This tray holds two lift-out rails of sockets in a drawer. Datum for each rail: the middle of its underside, x along it.

- Rail: 330 mm long, plus a 3.5 mm nose at −x. Lower flange 24.6 wide (23.7 beyond x = ±160.7), 2.5 thick; above it the sides are at most 19 apart up to z = 6.4.
- Opening in that flange: 10.5 wide from x = 140.5 to 151, then a 3.5 slot to x = 156.8. The well above is 13 wide.
- Notches in both flange edges: 10 long, 1.7 deep, at x = −3.
- Socket carriers reach 14 mm each side and down to z = 6.4.
- The rail drops in, then slides 6 mm toward −x to lock. It must hold 45 N any way, and be freed by one finger with 10 N or less.
- Sockets: up to 36 mm diameter, 3 kg in all. The tray is lifted by its ends.
- Space: 420 × 105 mm. 50,000 a year.

The rail's openings suggest the holds: a peg with a 10 mm head on a 3 mm neck, a pair of lips that its notches drop past, and a catch over the flange at the −x end. All of them stay below the passing carriers. Rail centres of 40.6 mm keep 36 mm sockets apart.

I mould it in ABS with 2 mm walls. The mould opens square to the floor, so each lip and the peg's head gets a window below it instead of a slide.

The latch is a floor tongue, 9 × 2.9 mm, with a step behind the rail's end. The rail pushes nearly in line with it, at most 12 mm to one side: 45 × 12/39 = 14 MPa, and about 19 with the direct push and height offset. ABS yields near 40. Pressing the button 2.8 mm takes under 6 N, and its tail then lands on the floor. That gap does need a short slide through the end wall.

Flat handles, 75 mm wide, stand out 9 mm at the ends.

The model, in CadQuery:

```python
"""Tray. The origin is the middle of its underside; the locked rails' datums lie at x = -3, y = 20.3 and -20.3, z = 2."""

from math import radians, tan
import cadquery as cq

DRAFT, SHUT_DRAFT = 1, 3  # the second where steel shuts on steel
PLAY = 0.25  # between moulded faces that slide
SLOT = 1.1  # by which the floor's openings stand clear of latches, lips and pegs
RAMP_L, RAMP_H = 2.5, 1.8  # the lead-ins that draw a rail down against its latch
RAIL_L = 330
RAIL_W = 23.7
GROOVE_Z0 = 2.5
RIDGE_W = 24.6
KEY_X = 140.5
STROKE = 6  # from locked to free
PAN_L, PAN_W, PAN_H, PAN_R = 360, 93, 14, 6
WALL, PAN_DRAFT, RIM_R, BASE_R, FLOOR_R = 2, 2, 0.6, 2.5, 0.8
TRAY_L, HANDLE_W, HANDLE_T, HANDLE_R = 378, 75, 2.2, 1
RAIL_X, RAIL_PITCH = -3, 40.6
GUIDE_L, GUIDE_W, GUIDE_Z, GUIDE_R, GUIDE_DRAFT = 37, 9.6, 11.5, 2.5, 4
CATCH_X, CATCH_Z, CATCH_T, EDGE_R = -165, 6.8, 2, 0.4
CATCH_Y, LIP_L = 10.8, 10
CENTRE_L, CENTRE_Z, CENTRE_Y, CENTRE_LEAD = 8, 7.5, 14, 1  # a lip on each guide
RIB_X, RIB_T, RIB_Z = 13, 1.6, 5  # and two ribs that centre the rail
PEG_D, PEG_Z, PEG_R = 10, 8, 1.5
PEG_NECK = 3
TONGUE_ROOT, TONGUE_FOOT, TONGUE_Y, TONGUE_W, TONGUE_T, ROOT_R = 130, 12, 13, 9, 2.9, 1.5  # the latch's spring
PRESS = 4  # degrees that the latch gives, until the button's tail lands on the floor
PAWL_Z = 3.7  # a step before the bar, which stands behind the rail's lower flange
BAR_T = 2  # a bar runs from the button across behind the rail
BAR_JOINT, BAR_END = -5.5, 6  # beyond a slot it stands on the floor, as the rail's backstop
BUTTON_X, BUTTON_Y, BUTTON_L, BUTTON_W, BUTTON_Z = 163.5, 12.3, 12.5, 5.4, 9.5
BUTTON_WALL = 1.6
GATE_X, SPRUE_D, STUB_H, DIMPLE_D, DIMPLE_H = 28.5, 5, 0.5, 14, 0.6  # the sprue's stub lies in a dimple
SLOPE, SHUT_SLOPE = tan(radians(DRAFT)), tan(radians(SHUT_DRAFT))
SIDE_Y = RIDGE_W / 2 + PLAY  # what stands beside a rail begins here
LEDGE_Z = WALL + GROOVE_Z0 + PLAY  # what holds a rail down begins here
KEY_L = PLAY + STROKE + PEG_D
PEG_X = RAIL_X + KEY_X + KEY_L - PEG_D / 2
PAWL_X = RAIL_X + RAIL_L / 2 + 2 * PLAY
BAR_X = RAIL_X + RAIL_L / 2 + STROKE
TONGUE_Z = (PAWL_X - TONGUE_ROOT) * tan(radians(PRESS))  # its underside: in line with the rail's push, the tongue stays up
PRESS_PLANE = cq.Plane(
    origin=(TONGUE_ROOT, 0, 0), xDir=(1, 0, tan(radians(PRESS))), normal=(-tan(radians(PRESS)), 0, 1)
)  # pressed, this comes down to z = 0
LANES = [(0, RAIL_PITCH / 2, 0), (0, -RAIL_PITCH / 2, 0)]


def rounded(length, width, radius):
    """A centred rectangle with round corners."""
    return cq.Sketch().rect(length, width).vertices().fillet(radius)


def basin(length, width, radius, z):
    """A rounded block that narrows from the tray's rim down to z."""
    height = PAN_H - z
    inset = height * tan(radians(PAN_DRAFT))
    foot = rounded(length - 2 * inset, width - 2 * inset, radius - inset)
    rim = rounded(length, width, radius).moved(cq.Location((0, 0, height)))
    return cq.Workplane(origin=(0, 0, z)).placeSketch(foot, rim).loft()


def pan():
    """The tray's outside, with its two handles."""
    blank = basin(PAN_L, PAN_W, PAN_R, 0).faces("<Z").edges().fillet(BASE_R)
    handles = basin(TRAY_L, HANDLE_W, HANDLE_R, PAN_H - HANDLE_T)
    return blank.union(handles).faces(">Z").edges().fillet(RIM_R)


def lane():
    """What holds one rail: end catch, centre lips, peg and backstop, before they are undercut."""
    holds = (  # end catch
        cq.Workplane(origin=(0, 0, WALL))
        .moveTo((WALL - PAN_L) / 2, CATCH_Y)
        .rect(CATCH_X + (PAN_L - WALL) / 2, SIDE_Y + CATCH_T - CATCH_Y, centered=False)
        .extrude(CATCH_Z - WALL, taper=DRAFT)
        .faces(">Z").edges().fillet(EDGE_R)
    )
    for x, length, y, z in ((0, CENTRE_L, CATCH_Y, CENTRE_Z), (-RIB_X, RIB_T, SIDE_Y, RIB_Z), (RIB_X, RIB_T, SIDE_Y, RIB_Z)):
        lip = (  # centre lip and ribs
            cq.Workplane(origin=(0, 0, WALL))
            .moveTo(x - length / 2, y)
            .rect(length, (RAIL_PITCH - GUIDE_W + WALL) / 2 - y, centered=False)
            .extrude(z - WALL, taper=DRAFT)
            .faces(">Z").edges("<Y").chamfer(CENTRE_LEAD)
        )
        holds = holds.union(lip)
    holds = holds.mirror("XZ", union=True)
    peg = (
        cq.Workplane(origin=(PEG_X, 0, WALL))
        .circle(PEG_D / 2)
        .extrude(PEG_Z - WALL, taper=DRAFT)
        .faces(">Z").edges().fillet(PEG_R)
    )
    length = BAR_END - BAR_JOINT - SLOT
    backstop = (
        cq.Workplane(origin=(BAR_X + BAR_T / 2, BAR_JOINT + SLOT + length / 2, WALL))
        .placeSketch(rounded(BAR_T, length, RIM_R))
        .extrude(BUTTON_Z - WALL, taper=DRAFT)
        .faces(">Z").edges().fillet(EDGE_R)
    )
    return holds.union(peg).union(backstop)


def latch():
    """A tongue beside the rail carries the button, whose bar runs behind the rail's end. A step before the bar
    locks the rail; pressed, it sinks under the rail, which then slides back as far as the bar."""
    top, end = TONGUE_Z + TONGUE_T, BAR_X + BAR_T
    tongue = (
        cq.Workplane(origin=(0, 0, WALL))
        .moveTo(TONGUE_ROOT - TONGUE_FOOT, -TONGUE_Y - TONGUE_W)
        .rect(end - TONGUE_ROOT + TONGUE_FOOT, TONGUE_W, centered=False)
        .extrude(top - WALL, taper=DRAFT)
    )
    x, run, rise = TONGUE_ROOT - ROOT_R, TONGUE_FOOT - ROOT_R, top - WALL - EDGE_R
    above_foot = (  # its foot
        cq.Workplane("XZ")
        .polyline([(x + run, top + rise), (x - 2 * run, top + rise), (x - 2 * run, top - 2 * rise)])
        .close()
        .extrude(PAN_W / 2)
    )
    step = (
        cq.Workplane(origin=(0, 0, WALL))
        .moveTo(PAWL_X, -TONGUE_Y - SLOT)
        .rect(end - PAWL_X, TONGUE_Y + SLOT + BAR_JOINT, centered=False)
        .extrude(PAWL_Z - WALL, taper=DRAFT)
    )
    tongue = (
        tongue.cut(above_foot)
        .union(step)
        .edges(cq.selectors.NearestToPointSelector((PAWL_X, -TONGUE_Y, (WALL + PAWL_Z) / 2)))
        .fillet(FLOOR_R)
    )
    button, bar = [  # button and bar
        cq.Workplane(origin=(x + length / 2, -BUTTON_Y - BUTTON_W + width / 2, WALL))
        .placeSketch(rounded(length, width, RIM_R))
        .extrude(BUTTON_Z - WALL, taper=DRAFT)
        for x, length, width in ((BUTTON_X, BUTTON_L, BUTTON_W), (BAR_X, BAR_T, BUTTON_W + BUTTON_Y + BAR_JOINT))
    ]
    head = button.union(bar).faces(">Z").edges().fillet(EDGE_R)
    return tongue.union(head)


def window(x0, x1, y0, y1):
    """The room under a lip, open through the floor; its roof rises toward +x as a lead-in."""
    grow, top = LEDGE_Z * SHUT_SLOPE, LEDGE_Z + RAMP_H
    room = (
        cq.Workplane()
        .moveTo(x0 - grow, y0 - grow)
        .rect(x1 - x0 + 2 * grow, y1 - y0 + 2 * grow, centered=False)
        .extrude(top, taper=SHUT_DRAFT)
    )
    roof = (
        cq.Workplane("XZ")
        .polyline([(x0 - SLOT, LEDGE_Z), (x1 - RAMP_L, LEDGE_Z), (x1, top), (x0 - SLOT, top)])
        .close()
        .extrude(-SIDE_Y - GUIDE_W)
    )
    return room.cut(roof)


def undersides():
    # windows under the lips, pegs and latches, and hollows under the guides and buttons
    reach = (PEG_D + SLOT) / 2
    one_lane = (
        window(CATCH_X - LIP_L, CATCH_X + SLOT, CATCH_Y - SLOT, RAIL_W / 2 + PLAY)
        .union(window(-(CENTRE_L + SLOT) / 2, CENTRE_L / 2 + SLOT, CATCH_Y - SLOT, CENTRE_Y))
        .union(window(PEG_X - reach, PEG_X + PEG_D / 2 + SLOT, PEG_NECK / 2, reach))
        .mirror("XZ", union=True)
    )

    under_tongue, under_step = [
        cq.Workplane()
        .moveTo(x - SLOT, -TONGUE_Y - TONGUE_W - SLOT)
        .rect(BAR_X + BAR_T - x + 2 * SLOT, TONGUE_Y + TONGUE_W + y + 2 * SLOT, centered=False)
        .extrude(2 * TONGUE_Z, taper=SHUT_DRAFT)
        for x, y in ((TONGUE_ROOT - ROOT_R, -TONGUE_Y), (PAWL_X, BAR_JOINT))
    ]
    end, rise = PAN_L / 2, (PAN_L / 2 - TONGUE_ROOT) * tan(radians(PRESS))
    side = (
        cq.Workplane("XZ", origin=(0, PAN_W / 2, 0))
        .polyline([
            (TONGUE_ROOT - ROOT_R - PLAY, 0),
            (end, 0),
            (end, rise),
            (PAWL_X, TONGUE_Z),
            (TONGUE_ROOT - ROOT_R, TONGUE_Z),
        ])
        .close()
        .extrude(PAN_W)
        .edges(cq.selectors.NearestToPointSelector((TONGUE_ROOT - ROOT_R, 0, TONGUE_Z)))
        .fillet(ROOT_R)
    )
    under_button = (
        cq.Workplane()
        .moveTo(BUTTON_X + BUTTON_WALL, -BUTTON_Y - BUTTON_W / 2)
        .rect(BAR_X + BAR_T - BUTTON_X - 2 * BUTTON_WALL, BUTTON_W - 2 * BUTTON_WALL, centered=(False, True))
        .extrude(BUTTON_Z - BUTTON_WALL, taper=DRAFT)
    )
    under_latch = under_tongue.union(under_step).intersect(side).union(under_button)

    core = (
        cq.Workplane()
        .placeSketch(rounded(GUIDE_L - 2 * WALL, GUIDE_W - 2 * WALL, GUIDE_R - WALL / 2))
        .extrude(GUIDE_Z - WALL, taper=DRAFT)
        .faces(">Z").edges().fillet(GUIDE_R - WALL)
    )
    cores = core.union(core.translate((0, RAIL_PITCH, 0))).union(core.translate((0, -RAIL_PITCH, 0)))
    for place in LANES:
        cores = cores.union(one_lane.translate(place)).union(under_latch.translate(place))
    dimple = (
        cq.Workplane("XZ", origin=(GATE_X, 0, 0))
        .polyline([
            (0, 0),
            (DIMPLE_D / 2, 0),
            (DIMPLE_D / 2 - WALL, DIMPLE_H),
            (SPRUE_D / 2, DIMPLE_H),
            (SPRUE_D / 2, DIMPLE_H - STUB_H),
            (0, DIMPLE_H - STUB_H),
        ])
        .close()
        .revolve(360, (0, 0, 0), (0, 1, 0))
    )
    return cores.union(dimple)


def tail_gaps():
    # the room between each button's tail and the floor that stops it, open through the end wall
    length = TRAY_L / 2 - BAR_X - BAR_T
    inset = length * SLOPE
    gap = (
        cq.Workplane("YZ", origin=(BAR_X + BAR_T, -BUTTON_Y - BUTTON_W / 2, WALL - inset + BUTTON_Z / 2))
        .rect(BUTTON_W + SLOT - 2 * inset, BUTTON_Z - 2 * inset)
        .workplane(offset=length)
        .rect(BUTTON_W + SLOT, BUTTON_Z)
        .loft()
    )
    tail = cq.Workplane(PRESS_PLANE).workplane(offset=WALL).rect(PAN_L, PAN_W).extrude(PAN_H)
    gap = gap.cut(tail)
    return gap.translate(LANES[0]).union(gap.translate(LANES[1]))


# they lead the rails in; the outer two run into the walls
guides = (
    cq.Workplane(origin=(0, 0, WALL))
    .placeSketch(rounded(GUIDE_L, GUIDE_W, GUIDE_R + WALL / 2))
    .extrude(GUIDE_Z - WALL, taper=GUIDE_DRAFT)
)
for y in (-RAIL_PITCH - GUIDE_W / 2, RAIL_PITCH + GUIDE_W / 2):
    guides = guides.union(
        cq.Workplane(origin=(0, y, WALL))
        .placeSketch(rounded(GUIDE_L, 2 * GUIDE_W, GUIDE_R + WALL / 2))
        .extrude(GUIDE_Z - WALL, taper=GUIDE_DRAFT)
    )
guides = guides.faces(">Z").edges().fillet(GUIDE_R)

room = (
    basin(PAN_L - 2 * WALL, PAN_W - 2 * WALL, PAN_R - WALL, WALL)
    .faces("<Z").edges().fillet(FLOOR_R)
    .cut(guides)
)

tray = pan().cut(room)
tray = tray.newObject(tray.faces(">Z").val().innerWires()[0].Edges()).fillet(RIM_R)
fittings = (lane(), latch())
placed = [fitting.translate(place).val() for place in LANES for fitting in fittings]
body = tray.val().fuse(*placed).clean()
body = body.cut(undersides().val(), tail_gaps().val()).clean().fix()

result = cq.Workplane(obj=body)
```
